Inside a robot's spring balancer, a rod ties the piston to an eye on the frame and is drawn out as the arm leans. All positions are from the balancer's upper pin. The lower eye's centre moves between 980 and 1,289 mm, and its fitting takes up 80 mm before the rod begins, with an M24 stud 40 mm long. The piston is 40 mm thick from its top to the rod's seat, with its spring face midway, and is held by an M24 screw that reaches 39 mm into the rod. Its top must stay below screw heads that end at 120 mm. The springs press between the piston and a face at 770 mm, and go solid at about 256 mm. A bronze bush of 90 mm bore and 40 mm length guides the rod. The pull reaches 27 kN. The rod's outer part is open to oil mist and steel dust. 200 a year.

Length is the first thing to settle, since the rod must suit both ends of the stroke. At 735 mm, the piston's top comes to 980 - 80 - 735 - 40 = 125 mm with the arm upright, 5 mm clear of the screw heads. Fully drawn out, the springs still have 316 mm, 60 mm more than their solid length. A rod 5 mm longer would touch the heads.

The bush sets the diameter. I grind the rod to 89.92 mm, which leaves 0.08 mm of play for grease.

Strength is no issue in the rod itself: 27 kN on 6,350 mm² is 4 MPa. The M24 threads carry more, 27,000 / 353 = 76 MPa, so plain C45 is enough. Both ends have the same thread, 46 mm deep, which takes either screw.

Dust and oil reach the sliding surface, so it is hard-chromed. The ends are faced square, because piston and eye fitting are clamped against them. The outer end has a 2 mm chamfer, the piston's end 1 mm.

The model, in build123d:

```python
"""Piston rod. z runs from the piston's spring face toward the lower eye: the rod begins at 20 and ends at ROD_L, so it is 735 long."""

import math
from build123d import *

PITCH = {3: 0.5, 4: 0.7, 5: 0.8, 6: 1, 8: 1.25, 10: 1.5, 12: 1.75, 16: 2, 20: 2.5, 24: 3}
TAP_DRILL = {3: 2.5, 4: 3.3, 5: 4.2, 6: 5, 8: 6.8, 10: 8.5, 12: 10.2, 16: 14, 20: 17.5, 24: 21}
LEAD = 1
ROD_D = 90
ROD_L = 755
UP = (0, 0, 1)
DOWN = (0, 0, -1)
LEFT = (0, 1, 0)
FORE = (1, 0, 0)
BELOW = (Align.CENTER, Align.CENTER, Align.MAX)
CUT = Mode.SUBTRACT


def facing(x, y, z, way=UP):
    """The plane of a face that looks that way."""
    return Plane((x, y, z), x_dir=LEFT if way[0] else FORE, z_dir=way)


def lifted(planes, by):
    return [p.offset(by) for p in planes]


def holes(planes, d, depth, over=0):
    with Locations(*lifted(planes, over)):
        Cylinder(d / 2, depth + over, align=BELOW, mode=CUT)


def tapped(planes, m, depth, over=0):
    """Blind threads, drilled three pitches deeper."""
    holes(planes, m, depth, over)
    holes(planes, TAP_DRILL[m], depth + 3 * PITCH[m])


def corners(profile):
    """A profile's points, with a chamfer wherever a third number gives one."""
    points = []
    for k, (r, z, *size) in enumerate(profile):
        if not size or size[0] < 0:
            points.append((r, z))
            continue
        for near in (profile[k - 1], profile[(k + 1) % len(profile)]):
            share = size[0] / math.hypot(near[0] - r, near[1] - z)
            points.append((r + (near[0] - r) * share, z + (near[1] - z) * share))
    return points


def shaped(profile):
    """A face from points; a third number is a chamfer or, if negative, a radius."""
    face = Face(Wire.make_polygon(corners(profile)))
    face = face if face.normal_at().Z > 0 else Face(Wire.make_polygon(corners(profile)[::-1]))
    for u, v, *size in profile:
        if size and size[0] < 0:
            face = face.fillet_2d(-size[0], [face.vertices().sort_by_distance((u, v, 0))[0]])
    return face


def spun(profile, at=Plane.XY, mode=Mode.ADD):
    """Revolves a profile (r, z) about the plane's normal."""
    revolve(Plane(at.origin, x_dir=at.x_dir, z_dir=-at.y_dir) * shaped(profile), Axis(at.origin, at.z_dir), mode=mode)


PISTON_ROD = [(0, 20), (ROD_D / 2 - 0.04, 20, LEAD), (ROD_D / 2 - 0.04, ROD_L, 2), (0, ROD_L)]

with BuildPart() as p:
    spun(PISTON_ROD)
    tapped([facing(0, 0, 20, DOWN), facing(0, 0, ROD_L)], 24, 46)

result = p.part
```
